Two hand slides on a cutting carriage each need a small toothed shaft between knob and rack: 6,000 a year. Lengths are in mm from the middle of the teeth, positive toward the knob.
- Rack: module 1, 20 degrees, 8 wide; its pitch line lies 6.3 from the shaft's axis.
- About 38 mm of travel per turn.
- Housing: a 7 mm bore from −5.1 to −13.5 (on the height slide it comes out at the back of the housing, at −11.5), and a threaded mouth of 15 mm core through which the part must enter.
- A bush with an 8 mm bore from 5.2 to 20.5 keeps it in.
- Knob: 8 mm bore from 21 to 37, fixed by a 3 mm cross pin at 28.
- Hand torque up to 0.6 N m, with grease and grinding dust.

Twelve teeth of module 1 move the rack 12 x 3.14 = 37.7 mm a turn. A standard 12-tooth gear would be undercut by the hob. A profile shift of 0.3 just avoids that, and it puts the axis at the 6.3 mm given. The tips then measure 14.6 mm, which still passes the 15 mm mouth.

I cut teeth and shaft from one piece of C45. The root circle is 10.1 mm, so the hob stays clear of the 8 mm shaft, and there is no joint to work loose under the teeth.

The toothed part is 10 mm wide and covers the 8 mm rack with 1 mm to spare on each side. A 7 mm pilot behind it and the 8 mm shaft in front support the teeth on both sides. Both run 0.04 mm under their bores.

At 0.6 N m the plain shaft sees about 6 MPa in torsion, so the cross hole for the knob's pin does no harm.

CAD program (build123d, mm):

```python
"""Feed pinion."""

import math
from dataclasses import dataclass
from build123d import *

X = Vector(1, 0, 0)
Z = Vector(0, 0, 1)
SIDES = (-1, 1)
PLAY = 0.04  # of a running or sliding fit, off the shaft


def sin(degrees):
    return math.sin(math.radians(degrees))


def cos(degrees):
    return math.cos(math.radians(degrees))


def tan(degrees):
    return math.tan(math.radians(degrees))


def polar(radius, degrees, z=0):
    return Vector(radius * cos(degrees), radius * sin(degrees), z)


@dataclass(frozen=True)
class Drilled:
    """A hole from `at`, `depth` deep at its full diameter; tapped, reamed or countersunk if said."""

    at: Vector
    along: Vector
    d: float
    depth: float
    tap: float = 0
    pitch: float = 0
    tap_depth: float = 0
    reamed: bool = False
    countersink: float = 0
    flat: bool = False


@dataclass(frozen=True)
class Round:
    """A turned shape about z: corners (diameter, z) from the bottom up; a third number is the radius of the arc that ends there."""

    outside: tuple
    inside: tuple = ()


def plain(d, z0, z1, chamfer=0.5):
    """The corners of one diameter with both ends chamfered."""
    return ((d - 2 * chamfer, z0), (d, z0 + chamfer), (d, z1 - chamfer), (d - 2 * chamfer, z1))


SHAFT_D, CROSS_PIN, HUB_D = 8, 3, 14


def cross_hole(z, d=HUB_D):
    """The reamed hole of a cross pin, along x."""
    return Drilled(Vector(d / 2, 0, z), -X, CROSS_PIN, d + 1, reamed=True)


FEED_M, FEED_TEETH, FEED_SHIFT, FEED_BACKLASH, FEED_HALF = 1, 12, 0.3, 0.1, 5
FEED_PILOT, FEED_PIN = 7, 28
FEED_TIP = FEED_M * (FEED_TEETH + 2 + 2 * FEED_SHIFT)
FEED_PINION = Round(((6, -12), (FEED_PILOT - PLAY, -11.5), (FEED_PILOT - PLAY, -FEED_HALF), *plain(FEED_TIP, -FEED_HALF, FEED_HALF, 0.4), (SHAFT_D - PLAY, FEED_HALF), (SHAFT_D - PLAY, 35.5), (7, 36)))


def frame(at, along, across=None):
    return Plane(Vector(at), x_dir=across, z_dir=along)


def disc(plane, d):
    with BuildSketch(plane) as sketch:
        Circle(d / 2)
    return sketch.sketch


def level(z):
    return Plane.XY.offset(z)


def lathed(shape, plane=Plane.XY):
    """A turned shape about the plane's z."""
    inside = shape.inside or ((0, shape.outside[0][1]), (0, shape.outside[-1][1]))
    corners = [*shape.outside, *inside[::-1], shape.outside[0]]
    with BuildPart() as solid:
        with BuildSketch(Plane.XZ):
            with BuildLine():
                for (d0, z0, *_), (d1, z1, *radius) in zip(corners, corners[1:]):
                    if radius:
                        RadiusArc((d0 / 2, z0), (d1 / 2, z1), -radius[0])
                    elif math.hypot(d1 - d0, z1 - z0) > 1e-6:
                        Line((d0 / 2, z0), (d1 / 2, z1))
            make_face()
        revolve(axis=Axis.Z)
    return solid.part.moved(plane.location)


def drill(holes, where=Location()):
    """Takes the holes out of the piece that is being built."""
    cuts = []
    for hole in holes:
        mouth, lead = hole.tap or hole.d, 0 if hole.flat else 1.5
        corners = [(hole.countersink, 0), (mouth, (hole.countersink - mouth) / 2)] if hole.countersink else [(mouth, -lead)]
        if hole.tap:
            corners += [(hole.tap, hole.tap_depth), (hole.d, hole.tap_depth)]
        corners += [(hole.d, hole.depth), (0, hole.depth + (0 if hole.flat else hole.d / 2 / tan(59)))]
        cuts.append(lathed(Round(tuple(corners)), frame(hole.at, hole.along)).moved(where))
    if cuts:
        add(cuts, mode=Mode.SUBTRACT)


def hexagon(across, z0, z1):
    with BuildPart() as solid:
        with BuildSketch(level(z0)):
            RegularPolygon(across / 2, 6, major_radius=False)
        extrude(amount=z1 - z0)
    return solid.part


def turned(shape, holes=(), across=0):
    """A piece off the lathe, from round or hexagon bar, with its drilled holes."""
    with BuildPart() as piece:
        add(lathed(shape))
        if across:
            add(hexagon(across, shape.outside[0][1], shape.outside[-1][1]), mode=Mode.INTERSECT)
        drill(holes)
    return piece.part


def involute(plane, module, teeth, backlash, shift=0, helix=0):
    """The section of a 20 degree gear, with a gap on x; its tips stand a little over the blank."""
    pressure = math.atan(tan(20) / cos(helix))
    pitch = module * teeth / cos(helix) / 2
    base, root, tip = pitch * math.cos(pressure), pitch + module * (shift - 1.25), pitch + module * (shift + 1.05)
    half_gap = (module * (math.pi / 2 - 2 * shift * tan(20)) + backlash) / cos(helix) / 2 / pitch - math.tan(pressure) + pressure

    def flank(radius, tooth, side):
        roll = math.acos(min(base / radius, 1))
        return polar(radius, 360 * tooth / teeth + side * math.degrees(half_gap + math.tan(roll) - roll))

    start = max(base, root)
    with BuildLine() as tooth:
        for side in SIDES:
            ThreePointArc(flank(start, 0, side), flank((2 * start + tip) / 3, 0, side), flank(tip, 0, side))
            if root < base:
                Line(flank(root, 0, side), flank(base, 0, side))
        Line(flank(root, 0, -1), flank(root, 0, 1))
        Line(flank(tip, 0, 1), flank(tip, 1, -1))
    with BuildSketch(plane) as sketch:
        add(Face(Wire([edge.rotate(Axis.Z, 360 * k / teeth) for k in range(teeth) for edge in tooth.edges()])))
    return sketch.sketch


def hob(z0, z1, module, teeth, backlash, shift=0):
    """Cuts spur teeth into the blank that is being built."""
    with BuildPart() as gaps:
        extrude(disc(level(z0), module * (teeth + 5)), amount=z1 - z0)
        extrude(involute(level(z0), module, teeth, backlash, shift), amount=z1 - z0, dir=Z, mode=Mode.SUBTRACT)
    add(gaps.part, mode=Mode.SUBTRACT)


with BuildPart() as pinion:
    add(turned(FEED_PINION, [cross_hole(FEED_PIN, SHAFT_D)]))
    hob(-FEED_HALF, FEED_HALF, FEED_M, FEED_TEETH, FEED_BACKLASH, FEED_SHIFT)

result = pinion.part
```
